Hydraulic fittings screw into a cylinder's barrel through this part. The barrel is steel, 101.6 mm outside diameter with a 6.35 mm wall, and has a 12 mm hole through the wall at each port. A piston seal runs in the bore, so nothing may stand out inside. The fittings have a 9/16-18 straight thread 10 mm long and seal with an O-ring in an SAE J1926 size 6 seat. Oil is at up to 172 bar and flows both ways. There are two ports on a cylinder and one cylinder in a lift, which makes 800 a year.

A wall of 6.35 mm is too thin to hold a 10 mm thread, so the port gets its own boss, turned from 25 mm S355 bar and welded on. It is 22 mm high. The thread is 13 mm deep with its drill running 4 mm further, which leaves 5 mm of floor round an 8 mm oil passage. The mouth is coned from 15.65 to 14.6 mm over 2.5 mm for the O-ring, and has 4.7 mm of wall round it.

An 11.8 mm spigot drops into the barrel's 12 mm hole and locates the boss for welding. At 5 mm it is shorter than the wall is thick, so it never reaches the bore. The base is flat, which saves a milling cut; at its edge the barrel falls away by 1.6 mm, and the fillet weld fills that.

The model, in OpenSCAD:

```openscad
// Port boss.

$fn = 96;

PLAY = 0.1;
SAE_6 = [14.29, 1.411];
PORT_HOLE = 12;
PORT_BORE = 8;
BOSS_D = 25;
BOSS_H = 22;
BOSS_SPIGOT = 5;
BOSS_THREAD_L = 13;
BOSS_TAP_DRILL = 12.9;
// the O-ring's seat in an SAE J1926 -6 port
SEAT_D = 15.65;
SEAT_FLOOR_D = 14.6;
SEAT_DEPTH = 2.5;

eps = 0.01;

module seat() {
    rotate_extrude()
        polygon([
            [0, BOSS_H - SEAT_DEPTH],
            [SEAT_FLOOR_D / 2, BOSS_H - SEAT_DEPTH],
            [SEAT_D / 2, BOSS_H],
            [SEAT_D / 2, BOSS_H + eps],
            [0, BOSS_H + eps],
        ]);
}

// A hole of diameter d, sunk to the given depth from the top of the boss.
module top_hole(d, depth) {
    translate([0, 0, BOSS_H - depth])
        cylinder(d = d, h = depth + eps);
}

module boss() {
    difference() {
        union() {
            cylinder(d = BOSS_D, h = BOSS_H);
            translate([0, 0, -BOSS_SPIGOT])
                cylinder(d = PORT_HOLE - 2 * PLAY, h = BOSS_SPIGOT + eps);
        }
        top_hole(PORT_BORE, BOSS_H + BOSS_SPIGOT + eps);
        top_hole(SAE_6[0], BOSS_THREAD_L);
        top_hole(BOSS_TAP_DRILL, BOSS_THREAD_L + 4);
        seat();
    }
}

boss();
```
